This body seals the upper end of a 6.35 mm sample tube and leads its vapour into a gas tee, while hanging from a 16 mm thick aluminium plate at 300 °C with an M10 through thread. Below the plate's underside as datum, the tube's end stops at 33 mm, an oven at 400 °C heats the tube from 46 mm down, an M14 x 1 nut closes the O-ring's recess at 37 mm, and a sheet with a 22 mm hole surrounds the body at 10 to 12 mm; the tee's M5 stud, 4 mm long, enters flush with the plate's top. It must hold helium at 4 bar with an O-ring of 6.07 x 1.78 mm kept below about 260 °C, take a 6.6 x 1 mm filter disc behind the tube, and bear 110 N from below; 300 a year.

The plate is hotter than the O-ring should be, so the body needs a heat break. Between two hexagons it narrows to a 6 mm neck, 12 mm long. With its 2.5 mm gas passage the neck has 23 mm² of metal, a tenth of the full bar, and the ring settles at an estimated 245 °C. The 110 N push loads the neck with only 5 MPa.

The neck is weak in twist. Flats remain below it, so a second spanner can hold the body while the nut is tightened.

The O-ring's recess is 9.3 mm wide and 2.2 mm deep. Round the tube that squeezes the ring by 17 % and leaves room for it to swell when hot. Behind it a 6.5 mm bore guides the tube and ends at the filter.

Stainless 316 resists the vapours and conducts heat poorly. The part is turned from 17 mm hexagon bar, drilled from both ends, and the neck is cut last, while the bar is still stiff.

The part in build123d (millimetres):

```python
"""Fixed seal, drawn upside down: the face that the nut closes lies on z = 0, and the plate's underside on z = -37."""

from build123d import *

UNDER = (Align.CENTER, Align.CENTER, Align.MAX)
PITCH = {3: 0.5, 4: 0.7, 5: 0.8, 6: 1, 8: 1.25, 10: 1.5}  # ISO coarse threads
SHEET = 2
DECK_Z = 290
DECK_TOP = DECK_Z + SHEET
TUBE_D = 6.35
CAP_BORE = 9
DISC_T = 4
HIGH_DISC_Z = 246
DISC_TOP = HIGH_DISC_Z + DISC_T
TUBE_TOP = DISC_TOP + CAP_BORE
LIFT = 10
SEAL_DEPTH = 8
SEAL_SPARE = 1
SEAL_AF, SEAL_D, SEAL_CHAMFER = 17, 20, 0.9  # hexagon bar, and the circle round its corners
SEAL_THREAD = 14
SEAL_NOSE_L = 9
NUT_TOP = 3
GLAND_D, GLAND_H, FILTER_T = 9.3, 2.2, 1  # for an O-ring of dash size 010
FIXED_SEAL_Z = TUBE_TOP + LIFT + SEAL_SPARE - SEAL_DEPTH + NUT_TOP
GAS_BORE = 2.5
SEAL_NECK_D, SEAL_NECK = 6, (17, 29)  # the heat break, from and to so far from the face toward the plate: with the oven at 400 C and the plate at 300 C the O-ring reaches an estimated 245 C
HOT_T = 16
HOT_GAP = 10
HOT_Z = DECK_TOP + HOT_GAP
HOT_TOP = HOT_Z + HOT_T
FLIP = Rot(180, 0, 0)


def holes(places, d, depth=12):
    """Plain holes that run in from each place."""
    with Locations(*places):
        Cylinder(d / 2, depth, align=UNDER, mode=Mode.SUBTRACT)


def tapped(places, d, depth):
    """Blind threads, drilled three pitches deeper."""
    holes(places, d, depth)
    holes(places, d - PITCH[d], depth + 3 * PITCH[d])


def turned(profile):
    """The half section of a round piece, from (diameter, z)."""
    with BuildSketch(Plane.XZ) as section:
        with BuildLine():
            Polyline([(d / 2, z) for d, z in profile], close=True)
        make_face()
    return section.sketch


def hexagon_bar(profile):
    """A piece turned from the seals' hexagon bar; a flat looks along y."""
    revolve(turned(profile))
    with BuildSketch() as bar:
        RegularPolygon(SEAL_AF / 2, 6, major_radius=False)
    extrude(bar.sketch, amount=100, both=True, mode=Mode.INTERSECT)


def seal_nose():
    neck, floor = SEAL_THREAD - 1.6, NUT_TOP - SEAL_DEPTH - FILTER_T
    return [(0, floor), (TUBE_D + 0.15, floor), (TUBE_D + 0.15, -GLAND_H), (GLAND_D, -GLAND_H), (GLAND_D, 0), (neck, 0), (neck, -2.2), (SEAL_THREAD, -3), (SEAL_THREAD, 2 - SEAL_NOSE_L),
            (neck, 2 - SEAL_NOSE_L), (neck, -SEAL_NOSE_L), (SEAL_AF - 0.4, -SEAL_NOSE_L), (SEAL_D, -SEAL_NOSE_L - SEAL_CHAMFER)]


shoulder, length = HOT_Z - FIXED_SEAL_Z, HOT_TOP - FIXED_SEAL_Z
with BuildPart() as seal:
    hexagon_bar([*seal_nose(), (SEAL_D, -SEAL_NECK[0]), (SEAL_NECK_D, -SEAL_NECK[0]), (SEAL_NECK_D, -SEAL_NECK[1]), (SEAL_D, -SEAL_NECK[1]),
                 (SEAL_D, SEAL_CHAMFER - shoulder), (SEAL_AF - 0.4, -shoulder), (7.8, -shoulder), (7.8, -shoulder - 3), (10, -shoulder - 3), (10, 1 - length), (8, -length), (0, -length)])
    holes([Location()], GAS_BORE, length)
    tapped([Pos(0, 0, -length) * FLIP], 5, 6)

result = seal.part
```
